- Second safeguard on a drone's folding arm: it bars the lock lever's tail. Crews must see at a glance whether it is shut.
- Datum: the arm tube's axis; x sideways, y up. The tube is 50.8 mm across.
- Pivot: an M4 screw along the tube at x 37, in a collar. A friction spring of up to 210 N presses on the catch's end.
- The lever's tail lies on the opposite side, from x −29.6 to −35 and within y ±5. It swings outward to open.
- Between the collar and the tail's raised tip there is 31.5 mm along the tube.
- The lever locks itself, so only stray knocks and vibration load the catch.
- It is worked by a gloved finger, in sun and rain.
- Yearly need: 32,000.

Pivot and tail lie on opposite sides of the tube, so the catch is a bow that swings over the top. Its far limb comes down outside the tail, with 1 mm of room, and the lever can't move out until the bow is lifted.

With only knocks to resist, a bow 3.5 mm thick in glass-filled nylon is enough, and it springs rather than breaks. Moulded in red, it stands out against the arm. It is 30 mm long, which nearly fills the space along the tube and keeps it square on its pivot.

Two small ribs replace separate stops: one rests on the tube when the catch is shut, and a heel beside the pivot meets the tube after 66° of opening. The limb's end flares outward, to guide it over the tail and to give a finger hold. The 4.2 mm pivot hole is formed by two core pins that meet in the middle, so nothing needs drilling.

The model, in OpenSCAD:

```openscad
// Safety catch. Red bow that swings over the tube and hooks down behind the lock lever's tail. Origin on the tube's axis, pivot on +x.

$fn = 144;

DRAFT = 0.7;
PIN_DRAFT = 0.6;
ARM_D = 50.8;
CATCH_X = 37;
CATCH_LONG = 30;
eps = 0.01;

half = CATCH_LONG / 2;
bow = [
    [CATCH_X + 1.8, 2, 0], [36, 39, 32], [-39.5, 39, 36], [-39.5, -11, 3], [-48, -21, 1.2],
    [-45.5, -23.2, 1.2], [-36, -12, 6], [-36, 35.5, 32.5], [32.7, 35.5, 28.5], [CATCH_X - 1.8, 2, 0]
];

function heading(from, to) = atan2(to.y - from.y, to.x - from.x);
function polar(r, a) = r * [cos(a), sin(a)];

// Outline through counterclockwise corners [x, y, radius], moved inwards by inset.
function outline(points, inset = 0) =
    let (n = len(points))
    [for (k = [0 : n - 1])
        let (
            p = points[k],
            here = [p.x, p.y],
            back = heading(points[(k + n - 1) % n], p),
            on = heading(p, points[(k + 1) % n]),
            turn = (on - back + 540) % 360 - 180,
            normal = back - 90,
            radius = sign(turn) * p.z,
            steps = p.z > 0 ? max(1, ceil($fn * abs(turn) / 360)) : 0,
            miter = polar(1 / cos(turn / 2), normal + turn / 2)
        )
        for (i = [0 : steps])
            steps == 0
                ? here - inset * miter
                : here - radius * miter + polar(radius - inset, normal + turn * i / steps)
    ];

function rect(wide, long, radius, at) =
    [for (c = [[1, 1], [-1, 1], [-1, -1], [1, -1]])
        [at.x + c.x * wide / 2, at.y + c.y * long / 2, radius]];

// The shape at its parting plane z = 0, drafted to both sides.
module parted(points, half, draft = DRAFT) {
    middle = outline(points);
    end = outline(points, half * tan(draft));
    n = len(middle);
    polyhedron(
        points = concat(
            [for (p = end) [p.x, p.y, -half]],
            [for (p = middle) [p.x, p.y, 0]],
            [for (p = end) [p.x, p.y, half]]
        ),
        faces = concat(
            [[for (i = [0 : n - 1]) i]],
            [for (ring = [0, n], i = [0 : n - 1])
                let (j = (i + 1) % n)
                each [
                    [ring + i, ring + n + i, ring + n + j],
                    [ring + i, ring + n + j, ring + j]
                ]],
            [[for (i = [n - 1 : -1 : 0]) 2 * n + i]]
        )
    );
}

// Round, of diameter d at z = 0; it widens by flare to both ends.
module turned(d, half, flare) {
    mouth = d / 2 + half * tan(flare);
    rotate_extrude()
        polygon([[0, -half], [mouth, -half], [d / 2, 0], [mouth, half], [0, half]]);
}

difference() {
    union() {
        parted(bow, half);
        translate([CATCH_X, 0, 0]) turned(11, half, -DRAFT);
        parted(rect(3, 11, 1.4, [0, ARM_D / 2 + 5.5]), half);  // rests on the tube when shut
        parted(rect(3, 12, 1.4, [CATCH_X, -6.9]), half);  // heel: meets the tube when open
    }
    // A hole of two core pins that meet at z = 0.
    translate([CATCH_X, 0, 0]) turned(4.2, half + eps, PIN_DRAFT);
}
```
